We need a cross rail for tying cables inside a floor-standing UPS. Each cabinet takes seven, so 5,600 a year.

The rail spans two coated steel walls that stand 442 mm apart. For each rail, either wall has two 5.1 mm holes, 20 mm apart along the cables and 14 mm behind the plane on which the cables lie. Some rails lie flat with the cables on top; others stand upright with the cables in front.

Cables cross the rail squarely in lanes 18 mm apart, one in the middle and eleven to each side. The thickest measures 10.2 mm over its insulation. A fitter must be able to tie any lane without disturbing the next.

Up to seven 35 mm² cables hang between rails 0.35 m apart: 7 × 0.35 × 0.31 kg/m of copper = 0.8 kg. Allow 10 N, spread along the rail, in any direction.

Any of 23 lanes has to be tied separately, on a rail that carries only 10 N. A strip of 2 mm galvanised steel, punched and folded, does that, and one pattern serves all seven places.

The strip is 40 mm wide and has 24 slots of 8 × 14 mm at 18 mm pitch. They lie between the lanes, so each lane has its own 10 mm web, and a tie goes down one slot and up the next. Two 10.2 mm cables side by side keep 7.8 mm between them for the ties.

The slots leave two strips of 13 mm. With 10 N spread over 441 mm the bending moment is 10 × 441 / 8 = 551 N·mm, and the stress 551 / (26 × 2² / 6) = 32 MPa.

Both ends are folded 24 mm away from the cables, so the rivets stay clear of them. The length of 441 mm leaves 0.5 mm at each wall.

CAD program (build123d, mm):

```python
"""Tie rail."""

from build123d import *

SHEET_T = 2
LIP, LIP_HOLE = 24, 14  # usual flange, and its holes from the outer face
CORNER_GAP = 0.5  # between the flanges of a folded corner
RIVET_HOLE = 4.9
BAY = 221  # half the clear width between the inner walls
BAY_PLAY = 0.5
SPAN = BAY - BAY_PLAY
LANE, TIE_RAIL_W, TIE_SLOT, TIE_RIVETS = 18, 40, (8, 14), 20  # cables are tied to the webs between the slots
UP = (Align.CENTER, Align.CENTER, Align.MIN)
CUT = Mode.SUBTRACT
RIGHT = (1, 0, 0)


def both(size):
    return (-size, size)


def around(middle, length):
    return (middle - length / 2, middle + length / 2)


def drill(spots, way, d, deep):
    with Locations(*[Plane(spot, z_dir=way) for spot in spots]):
        Cylinder(d / 2, deep, align=UP, mode=CUT)


def perforate(plane, size, spots, deep):
    """A field of rectangular holes, through all that lies within deep of the plane."""
    hole = Solid.make_box(*size, 2 * deep, Plane((-size[0] / 2, -size[1] / 2, -deep)))
    add(Compound([hole.moved(plane.location * Location(spot)) for spot in spots]), mode=CUT, clean=False)


def grid(pitch, count, at=(0, 0)):
    return [(at[0] + (i - (count[0] - 1) / 2) * pitch[0], at[1] + (j - (count[1] - 1) / 2) * pitch[1]) for i in range(count[0]) for j in range(count[1])]


def flange(edge, out, up, t, high, length, wings=0, inner=1):
    """A square flange. edge: the middle of its outer corner; wings: how far its straight part outruns the bend at each end."""
    plane, outer = Plane(edge, x_dir=out, z_dir=Vector(out).cross(Vector(up))), (inner + 1) * t
    with BuildSketch(plane) as bend:
        with Locations((-outer, outer)):
            Circle(outer)
            Circle(inner * t, mode=CUT)
            Rectangle(outer, outer, align=(Align.MIN, Align.MAX), mode=Mode.INTERSECT)
    with BuildSketch(plane) as leg:
        with Locations((0, outer)):
            Rectangle(t, high - outer, align=(Align.MAX, Align.MIN))
    for outline, long in ((bend.sketch, length), (leg.sketch, length + 2 * wings)):
        extrude(outline.moved(Location(plane.z_dir * -long / 2)), long, dir=plane.z_dir)


def pan(plane, us, vs, t, lips, way=1, inset=0):
    """A sheet with its outer face on the plane, and flanges of the heights lips at us[0], us[1], vs[0], vs[1] (0: none).
    way: the side of the plane that it lies on; inset: how far the last two flanges end short of the corners."""
    up = plane.z_dir * way
    u0, u1, v0, v1 = (end + side * 2 * t * bool(lip) for end, side, lip in zip((*us, *vs), (1, -1, 1, -1), lips))
    u, v = (u0 + u1) / 2, (v0 + v1) / 2
    with BuildSketch(plane) as web:
        with Locations((u, v)):
            Rectangle(u1 - u0, v1 - v0)
    extrude(web.sketch, t, dir=up)
    shut = all(lips) and not inset
    for end, side, lip in zip(us, (-1, 1), lips[:2]):
        if lip:
            flange(plane.from_local_coords((end, v)), plane.x_dir * side, up, t, lip, v1 - v0, 2 * t * shut)
    for end, side, lip in zip(vs, (-1, 1), lips[2:]):
        if lip:
            length = us[1] - us[0] - 2 * inset if inset else u1 - u0
            flange(plane.from_local_coords((u, end)), plane.y_dir * side, up, t, lip, length, (t - CORNER_GAP) * shut)


with BuildPart() as rail:
    pan(Plane.XY, both(SPAN), around(0, TIE_RAIL_W), SHEET_T, (LIP, LIP, 0, 0), way=-1)
    drill([(-BAY, y, -LIP_HOLE) for y in around(0, TIE_RIVETS)], RIGHT, RIVET_HOLE, 2 * BAY)
    perforate(Plane.XY, TIE_SLOT, grid((LANE, 0), (2 * (BAY // LANE), 1)), 2 * SHEET_T)

result = rail.part
```
